Design the arm that joins a pump's shaft to its hand grip.

- Shaft end: 21.8 mm diameter, widening 0.6° a side over 31 mm, with a flat 9 mm from its axis that follows the same taper. In the flat, 15.5 mm from the end, is an indent for the tip of an M8 × 25 set screw, which an M8 nut and a thin lock nut hold.
- The pump's cover ends 1.5 mm below the shaft's tapered length.
- Grip axis: parallel to the shaft and 180 mm away, in a direction square to the way the flat faces, which puts the arm in line with the pump's vanes. Its spindle is an M8 screw clamped by two nuts, 13 mm across flats and 6.8 mm high.
- Load: 50 N sideways on the grip, 56 mm above the arm's mid-plane, in either direction.
- Splashes of acid and alkali, outdoors or in a store.
- 5,000 needed yearly.

The load bends the arm with up to 9 Nm and twists it with 50 × 56 = 2,800 Nmm. It isn't wetted, so stiffness counts: PP-GF30, in a grade stabilised against sunlight, as plain PP turns brittle outdoors. It is moulded with a straight pull and parted at the web.

The arm is an I-section with a 4.3 mm web. It tapers from 30 mm wide and 27 mm high at the hub to 20 by 14 mm at the grip. Its side walls grow from 3 to about 4.5 mm where the arm gets shallow, because twist governs there, at about 11 MPa. Bending beside the hub gives only about 4 MPa.

The 35 mm hub is 31 mm long, and its bore follows the shaft's taper and flat with 0.1 mm of play. Flutes keep its walls near 4 mm, but the wall behind the flat stays full. A lug gives the lock nut a seat. Pockets open from below hold two of the nuts, and the 8.5 mm screw holes are drilled in a jig.

The model, in CadQuery:

```python
"""Crank arm."""

from math import cos, radians, tan
import cadquery as cq

DRAFT = 0.6
SLOPE = tan(radians(DRAFT))
SHAFT_END_D = 21.8
SHAFT_FLAT, HUB_PLAY = 9, 0.1  # from the axis; the flat carries the crank's torque
CRANK_R = 180
HUB_D, HUB_H, EYE_D, EYE_H = 35, 31, 21, 15
HUB_WALL, HUB_RIB, EYE_FLOOR = 3.8, 3.6, 3
ARM_W, ARM_H, ARM_WEB = 30, 27, 4.3
ARM_WALLS = {0: 3, 50: 4.7, CRANK_R: 4.5}  # reach: wall; thicker where the arm is shallow, against the grip's twist
LUG_W = 20
LUG_H = 22
LUG_R = 24.5
SET_NUT_R = 20
M8_AF = 13
M8_NUT = 6.8
M8_HOLE = 8.5


def arm_plan(walls):
    side = [(x, ARM_W / 2 - (ARM_W - EYE_D + 1) / 2 * x / CRANK_R - wall) for x, wall in walls.items()]
    return [(x, -y) for x, y in side] + side[::-1]


def drafted_block(origin, width, length, height):
    """A block that widens by the draft away from its origin; a negative height goes down."""
    grow = 2 * abs(height) * SLOPE
    return (
        cq.Workplane("XY", origin=origin)
        .rect(width, length)
        .workplane(offset=height)
        .rect(width + grow, length + grow)
        .loft(ruled=True)
    )


def hub_flutes():
    """They leave ribs round the shaft, and a full wall behind its flat."""
    r, deep = HUB_D / 2 - HUB_WALL, HUB_H - HUB_WALL
    flutes = cq.Workplane("XY").circle(r).extrude(deep, taper=DRAFT)
    rib = drafted_block((SHAFT_END_D / 2, 0, 0), 2 * HUB_WALL, HUB_RIB, deep)
    for angle in range(0, 360, 60):
        flutes = flutes.cut(rib.rotate((0, 0, 0), (0, 0, 1), angle))
    flutes = flutes.cut(drafted_block((0, -HUB_D / 2, 0), M8_AF, HUB_D, deep))
    flutes = flutes.union(drafted_block((0, M8_NUT - SET_NUT_R - 1.3, deep), M8_AF - 1, 2, -HUB_H / 4))
    return flutes.translate((0, 0, -HUB_H / 2))


def shaft_bore():
    """The shaft's taper and flat, widening downwards."""
    r, flat = (SHAFT_END_D + HUB_PLAY) / 2, SHAFT_FLAT + HUB_PLAY / 2
    grow = HUB_H * SLOPE
    keep = (
        cq.Workplane("YZ")
        .polyline([(-flat - grow, -HUB_H / 2), (HUB_D, -HUB_H / 2), (HUB_D, HUB_H / 2), (-flat, HUB_H / 2)])
        .close()
        .extrude(HUB_D, both=True)
    )
    return (
        cq.Workplane("XY", origin=(0, 0, -HUB_H / 2))
        .circle(r + grow)
        .extrude(HUB_H, taper=DRAFT)
        .intersect(keep)
    )


def arm_moulding():
    """An I-section along x, parted at its web. The hub's bore follows the shaft's taper and flat; the set screw's nut and the spindle's lower nut go in from below."""
    arm = cq.Workplane("XY").polyline(arm_plan({0: 0, CRANK_R: 0})).close().extrude(ARM_H / 2, taper=1)
    above = (
        cq.Workplane("XZ")
        .polyline([(0, ARM_H / 2), (CRANK_R, EYE_H / 2 - 0.5), (CRANK_R, ARM_H), (0, ARM_H)])
        .close()
        .extrude(ARM_W, both=True)
    )
    grow = ARM_H / 2 * tan(radians(1))
    pocket = (
        cq.Workplane("XY", origin=(0, 0, ARM_WEB / 2))
        .polyline(arm_plan(ARM_WALLS))
        .close()
        .workplane(offset=ARM_H / 2)
        .polyline(arm_plan({x: wall - grow for x, wall in ARM_WALLS.items()}))
        .close()
        .loft(ruled=True)
    )
    hub = cq.Workplane("XY").circle(HUB_D / 2).extrude(HUB_H / 2, taper=1).faces(">Z").edges().fillet(1)
    eye = cq.Workplane("XY", origin=(CRANK_R, 0, 0)).circle(EYE_D / 2).extrude(EYE_H / 2, taper=1)
    lug_plan = cq.Sketch().push([(0, -LUG_R / 2)]).rect(LUG_W, LUG_R).reset().vertices().fillet(2).reset()
    lug = cq.Workplane("XY").placeSketch(lug_plan).extrude(LUG_H / 2, taper=1)
    arm = arm.cut(above).cut(pocket).union(hub).union(eye).union(lug).mirror("XY", union=True)

    set_nut = drafted_block((0, M8_NUT / 2 - SET_NUT_R, M8_AF * 0.6), M8_AF + 0.1, M8_NUT - 0.1, -HUB_H)
    eye_nut = (
        cq.Workplane("XY", origin=(CRANK_R, 0, EYE_FLOOR - EYE_H))
        .polygon(6, (M8_AF + 0.1 + 2 * EYE_H * SLOPE) / cos(radians(30)))
        .extrude(EYE_H, taper=DRAFT)
    )
    return arm.cut(hub_flutes()).cut(shaft_bore()).cut(set_nut).cut(eye_nut)


eye_hole = cq.Workplane("XY", origin=(CRANK_R, 0, 0)).circle(M8_HOLE / 2).extrude(HUB_H, both=True)
set_hole = cq.Workplane("XZ").circle(M8_HOLE / 2).extrude(LUG_R + 1)

result = arm_moulding().cut(eye_hole).cut(set_hole)
```
